Sheets for the core of a ten-pole servo rotor, 45 mm long, 1.8 million a year. The core is pressed on a 35.05 mm shaft seat that has a groove 7.97 mm wide with its floor 15.3 mm from the axis, and must pass on 23.3 N m. It carries two rows of ten magnets, each 20 mm wide, 22.5 mm long and 3.7 mm thick in the middle, flat below and with a crown at a radius of 39.7 mm. The stator has twelve slots, and the motor must turn without noticeable cogging. Top speed is 3,000 rpm. One die should serve the whole core.

Ten poles against twelve slots cog 60 times a turn, once every 6°. If one magnet row is turned by half of that, 3°, the main parts cancel. The ten seats are therefore punched 1.5° off the driving tab, and the sheets of the second row are simply turned over, so one die makes both.

The sheet is 0.5 mm M400-50A, 76.4 mm across, with a 35 mm bore. Flats 36 mm from the axis and 20.1 mm wide take the magnets, and shoulders about 0.9 mm high at their edges place them and back up the bond.

A tab 7.8 mm wide reaches in to a radius of 15.6 mm, 0.3 mm off the groove's floor. If it took all the peak torque, it would see about 1,400 N on 45 mm of length, some 21 MPa.

Five 8 mm holes on a 50 mm circle save weight and inertia. They leave 7 mm of iron under the magnets for the flux and 3.5 mm round the bore.

CAD program (CadQuery, mm):

```python
"""Rotor lamination. The seats lie half the skew off the tab; the second row's sheets are turned over."""

import cadquery as cq

TAB_W = 7.8
TAB_R = 15.6
ROTOR_SEAT_D = 35
SHEET = 0.5
POLES = 10
ROW_SKEW = 3
CORE_D, MAGNET_SEAT, MAGNET_W, MAGNET_PLAY = 76.4, 36, 20, 0.1
LIGHT_HOLE_D, LIGHT_HOLE_CIRCLE = 8, 50

lamination = (
    cq.Workplane("XY")
    .circle(CORE_D / 2)
    .circle(ROTOR_SEAT_D / 2)
    .extrude(SHEET)
)

magnet_seats = (
    cq.Workplane("XY")
    .polarArray(MAGNET_SEAT + 5 / 2, ROW_SKEW / 2, 360, POLES)
    .rect(5, MAGNET_W + MAGNET_PLAY)
    .extrude(SHEET)
)

light_holes = (
    cq.Workplane("XY")
    .polarArray(LIGHT_HOLE_CIRCLE / 2, 0, 360, POLES // 2)
    .circle(LIGHT_HOLE_D / 2)
    .extrude(SHEET)
)

tab = (
    cq.Workplane("XY")
    .center(-TAB_R - 3 / 2, 0)
    .rect(3, TAB_W)
    .extrude(SHEET)
)

result = lamination.cut(magnet_seats).cut(light_holes).union(tab)
```
